- The hand's half of a 50 mm prosthetic wrist that is turned by the other hand.
- Datum: the plate's face toward the forearm, x = 0, with x toward the elbow.
- Forearm side: a bronze friction washer (17.4 x 28 x 1 mm) lies on the face. Behind it, from x = 1.05 to 4.95, is an acetal bush of about 17 mm bore that must be centred. A second washer, at x = 5, must bear on the forearm's ring only.
- Centre: an M12 x 1.5 stud, its head on the hand's side.
- Hand side: a nylon palm with its face at x = -4, an 18.4 mm pilot hole and three M3 inserts at 19.5 mm radius (30, 150 and 270 degrees).
- A 4 mm stop pin at 17 mm radius (90 degrees) stands out to x = 3 and reaches 1 mm into the palm.
- Loads: 860 N clamping, 3 N m of friction, a 50 N pull.
- 150 a year; sweat.

Nearly every surface here is round and must share one axis, so the plate is turned from 6061-T6, then drilled, and anodised against sweat and wear.

The disc is 50 mm across and 4 mm thick, which takes countersunk M3 heads flush. The ring turns only 1 mm away, so no screw head may stand proud. The stop pin presses into a 3.98 mm through hole. Its far end enters the palm and sets the plate's angle.

Toward the forearm a 16.92 mm spigot runs in the acetal bush. It is 4.7 mm long and so ends 0.3 mm short of the second washer. The spring's 860 N then squeezes the ring between the washers and can't bottom on the plate.

Toward the hand an 18 x 5 mm hub centres the plate in the palm's pilot hole. Hub, disc and spigot together give 13.7 mm of thread, which leaves enough in aluminium even if the stud is relieved under its head.

The part in build123d (millimetres):

```python
"""Wrist plate."""

from build123d import *

WRIST_D = 50
PLATE_T = 4
PLATE_HUB = (18, 5)
JOURNAL = (16.92, 4.7)
PLATE_SCREWS, PLATE_ANGLES = 19.5, (30, 150, 270)
STUD_THREAD = 12
STOP_R = 17
STOP_GRIP = 3.98
SUNK_HEAD, SUNK_CLEAR = (6.72, 1.86), 3.4  # ISO 10642 M3
DOWN = (Align.CENTER, Align.CENTER, Align.MAX)
AXIAL = Rot(0, 90, 0)  # lays a turned piece's Z along X


def turned(profile):
    """A solid of revolution about Z from its half section (radius, z)."""
    with BuildPart() as part:
        with BuildSketch(Plane.XZ):
            Polygon(*profile, align=None)
        revolve(axis=Axis.Z)
    return part.part


def round_arm(angle, x, radius):
    """A place round the wrist's axis, with Z outward; 0 degrees is +y and 90 is up."""
    return Rot(angle - 90, 0, 0) * Pos(x, 0, radius)


def plate_screws():
    return [round_arm(angle, 0, PLATE_SCREWS) * AXIAL for angle in PLATE_ANGLES]


def countersink(depth):
    """The room of an ISO 10642 M3 screw whose head's top lies at z = 0."""
    head = SUNK_HEAD[0] / 2
    return turned([(0, 2), (head, 2), (head, 0), (SUNK_CLEAR / 2, SUNK_CLEAR / 2 - head), (SUNK_CLEAR / 2, -depth), (0, -depth)])


def plate_profile():
    bore, rim, hub, back = STUD_THREAD / 2, WRIST_D / 2, PLATE_HUB[0] / 2, -PLATE_T - PLATE_HUB[1]
    journal, long = JOURNAL[0] / 2, JOURNAL[1]
    return [(bore, long), (journal - 0.4, long), (journal, long - 0.4), (journal, 0), (rim - 0.5, 0), (rim, -0.5), (rim, 0.5 - PLATE_T), (rim - 0.5, -PLATE_T), (hub, -PLATE_T),
            (hub, back + 0.5), (hub - 0.5, back), (bore, back)]


with BuildPart() as plate:
    with Locations(AXIAL):
        add(turned(plate_profile()))
    with Locations(*plate_screws()):
        add(countersink(PLATE_T), mode=Mode.SUBTRACT)
    with Locations(round_arm(90, 0, STOP_R) * AXIAL):
        Cylinder(STOP_GRIP / 2, PLATE_T, align=DOWN, mode=Mode.SUBTRACT)

result = plate.part
```
